In a two-pole 45 kW induction motor, the cage carries the current that the stator induces in the rotor.

- It fills the rotor core's 28 closed slots, each 266 mm² and lying between radii of 70 and 102.5 mm. The core is 210 mm long and the slots are skewed by 10° along it.
- It joins all the bars at both ends, at about the same current density as in the bars.
- It stirs the air round the winding's ends and offers places for balance weights.
- Speed 2,965 rpm; breakdown torque 590 N m; started direct on line.
- The finished rotor passes through a stator bore of 210 mm. The shaft beside the core is up to 94 mm thick.
- Free length beyond the core: 120 mm at the drive end, 85 mm at the fan end.
- Yearly need: 4,000.

Bars that fill closed, skewed slots can't be pushed in, so the cage is cast through the core in a steel die. A356 fills thick rings well by gravity. It conducts less than pure aluminium, which costs some efficiency.

With two poles, a ring carries 1 / (2 × sin(180° / 28)) = 4.5 times the current of a bar. Each ring is therefore 28 mm long and 41.5 mm deep at the core. Its drafted section is 1,120 mm², or 4.2 times a bar.

The rings reach 103.5 mm in radius, which leaves 1.5 mm to the stator bore. At the rim they run at 32 m/s, and a free ring there would see 2,700 × 32² = 2.8 MPa, a light load. The slots back the bars over their whole length, so torque doesn't bend them.

Seven blades, 28 mm high, stand on each ring to stir the air and take the balance weights. Rings and blades taper by about 3° to leave the die.

The model, in CadQuery:

```python
"""Rotor cage."""

import cadquery as cq

CORE_LENGTH = 210
BARS = 28
SKEW = 10
RING_WIDTH = 28
RING_IN = 62
RING_OUT = 103.5
RING_BLADES = 7


def bars():
    """The cage's bars, which fill the rotor's closed, skewed slots"""
    section = (
        cq.Workplane("XY")
        .moveTo(97, -5.5)
        .threePointArc((102.5, 0), (97, 5.5))
        .lineTo(73, 3)
        .threePointArc((70, 0), (73, -3))
        .close()
        .val()
    )
    bar = cq.Solid.makeLoft(
        [
            section.moved(cq.Location((0, 0, share * CORE_LENGTH), (0, 0, 1), share * SKEW))
            for share in (0, 0.5, 1)
        ]
    )
    return cq.Workplane("XY").polarArray(0, 0, 360, BARS).eachpoint(lambda loc: bar.moved(loc))


def end_ring():
    """The cage's upper ring, with blades that stir the air and take the balance weights"""
    middle, top = (RING_IN + RING_OUT) / 2, CORE_LENGTH + RING_WIDTH
    ring = (
        cq.Workplane("XZ")
        .polyline(
            [
                (RING_IN, CORE_LENGTH),
                (RING_OUT, CORE_LENGTH),
                (RING_OUT - 1.5, top),
                (RING_IN + 1.5, top),
            ]
        )
        .close()
        .revolve(360, (0, 0, 0), (0, 1, 0))
        .faces(">Z")
        .edges()
        .fillet(2)
    )
    blades = (
        cq.Workplane("XY", origin=(0, 0, top))
        .polarArray(middle, 0, 360, RING_BLADES)
        .rect(30, 7)
        .extrude(28, taper=3)
    )
    return ring.union(blades)


ring = end_ring()
cage = ring.union(bars()).union(ring.mirror("XY", (0, 0, CORE_LENGTH / 2)))

result = cage
```
